Holds a temperature sensor in a small frozen sample. 400 a year.
- Datum: the rim of the sample tube, on its axis. The mouth is 6.5 mm wide, the rim 10.5.
- Sensor: a steel sheath 0.8 × 30, whose tip must lie 24.5 below the datum. Its 3 mm cable leaves upwards and is potted in.
- The body slides in a holder with an 8 mm reamed bore, 14 long, whose top face is 35 above the datum during a test. The body must then stand 1 mm off that face, so that a spring presses it on the tube.
- The spring, 9 outside, 7.8 inside and 10 long, gives 3 N. Above it lies a plate with a 7.4 mm hole, its underside 12 above the holder.
- Withdrawn, the body passes a plate with a 9 mm hole.
- Little heat may run from the cabinet to the sample.
- Splashes of urine and serum.

Heat running down to so small a sample would falsify the reading, so the body is plastic: PVC, which conducts little, turns cleanly and stands the splashes.

Its shoulder rests on the tube's rim. A collar, 12 mm across, sits 36 mm higher. The holder's face is at 35 during a test, so the body rides 1 mm up on its spring, and small errors in height don't matter.

The shank is 7.95 mm, a sliding fit in the 8 mm bore. Below the shoulder a 6.2 mm pilot, tapered at its end, centres the tube's mouth. Above the collar the neck is 7 mm, so the spring slips over it and it passes the upper plate.

A 4 mm hole from the top, 44 deep, takes cable and potting. From there a 0.85 mm hole leads down and holds the sheath over about 8 mm of bond, which keeps it straight.

The part in CadQuery (millimetres):

```python
"""Probe body. Hangs by its collar. Its shoulder, at z = 0, closes the tube, and the pilot centres it."""

import cadquery as cq

DISC_Z = 154
DISC_T = 4
TUBE_RIM_T = 1
TOP_Z = 223
CARRIAGE_H = 24
OVERTRAVEL = 2
PROBE_TRAVEL = 40
PROBE_Z = TOP_Z - OVERTRAVEL - CARRIAGE_H
PROBE_D = 8
PROBE_L = 50
PROBE_LEAD_ROOM = 44
PROBE_COLLAR = (12, 2)
PROBE_NECK = 7
NEEDLE_D = 0.8
HOLDER_T = 14
SHOULDER_Z = DISC_Z + DISC_T + TUBE_RIM_T + PROBE_TRAVEL
PROBE_SEAT = PROBE_Z + CARRIAGE_H + HOLDER_T - SHOULDER_Z


def turned(*profile):
    """A solid of revolution about z through (radius, z) points."""
    return cq.Workplane("XZ").polyline(profile).close().revolve(360, (0, 0, 0), (0, 1, 0))


def blind(d, depth):
    """A drilled hole down from z = 0, with the drill's point."""
    return turned((0, 0), (0, -depth - 0.3 * d), (d / 2, -depth), (d / 2, 0))


def probe_body_profile():
    r, (collar, high), neck = PROBE_D / 2 - 0.025, PROBE_COLLAR, PROBE_NECK / 2
    return [(0, -3), (2.2, -3), (3.1, -1.5), (3.1, 0), (r, 0), (r, PROBE_SEAT), (collar / 2, PROBE_SEAT), (collar / 2, PROBE_SEAT + high),
            (neck, PROBE_SEAT + high), (neck, PROBE_L - 0.4), (neck - 0.4, PROBE_L), (0, PROBE_L)]


result = (
    turned(*probe_body_profile())
    .cut(blind(4, PROBE_LEAD_ROOM).translate((0, 0, PROBE_L)))
    .faces("<Z")
    .workplane(origin=(0, 0, 0))
    .hole(NEEDLE_D + 0.05)
)
```
